Two plastic hose pulleys turn side by side at the top of a forklift mast, and they need something to turn on. They hang from one side only, on a 10 mm steel plate with a single M10 thread; a washer 2.5 mm thick and 30 mm across lies on the plate.

The pulley next to the washer is 21 mm wide, the outer one 42. Both have 25.3 mm bores, and the outer one has a recess in its free face, 34 mm across and 4 deep. Nothing may stand out past that face by more than 2 mm. The pulleys turn slowly and must stay free. The lines over them bend the mounting with 20 N m at most, and vibration must not loosen it. One per truck, 40 a year.

With one thread and a bending load, the joint must stay clamped over a broad face. So the pin is a thick sleeve with the screw right through it, pressed end-on against the washer. An M10 screw tightened to about 26 kN keeps that 23 mm face closed up to 26 kN x 3.6 mm = 94 N m, nearly five times the 20 it sees.

I turn it from C45 bar in two set-ups and zinc-plate it. The shank is 25 mm, 0.3 less than the bores. A flange of 32 x 4 mm sits in the outer pulley's recess and keeps both pulleys on. From the washer to the flange there are 60 mm for 59 mm of pulley, so they run free.

The screw's head lies in an 18 mm sink, 16 deep. The whole pin is 64 mm long and ends within 1 mm of the pulley's face.

The model, in FreeCAD:

```python
"""Mast pulley pin."""

import FreeCAD as App
import Part
from FreeCAD import Vector

PULLEY_W = 42
PULLEY_PIN = 25
LIFT_PULLEY_W = 21
Z = Vector(0, 0, 1)
CLEAR = {3: 3.4, 4: 4.5, 5: 5.5, 6: 6.6, 8: 9, 10: 11, 12: 13.5, 16: 17.5, 20: 22}


def holes(shape, points, along, d, depth):
    return shape.cut([Part.makeCylinder(d / 2, depth, Vector(*p), along) for p in points])


LEAD = 0.8
PIN_FLANGE, PIN_SINK = (32, 4), (18, 16)  # of a pulley's pin: diameter and thickness; the sink for its screw's head
PULLEY_PIN_L = [LIFT_PULLEY_W + PULLEY_W + 1, PULLEY_W + 1]
length = PULLEY_PIN_L[0]

bore, r, (flange, thickness) = CLEAR[10] / 2, PULLEY_PIN / 2, PIN_FLANGE
lead = Part.makeCone(r - LEAD, r, LEAD)
shank = Part.makeCylinder(r, length - thickness - LEAD, Z * LEAD)
head = Part.makeCylinder(flange / 2, thickness, Z * (length - thickness))
p = lead.multiFuse([shank, head]).removeSplitter()
p = holes(p, [(0, 0, length)], -Z, 2 * bore, length)
p = holes(p, [(0, 0, length)], -Z, *PIN_SINK)

result = p.removeSplitter()
Part.show(result)
```
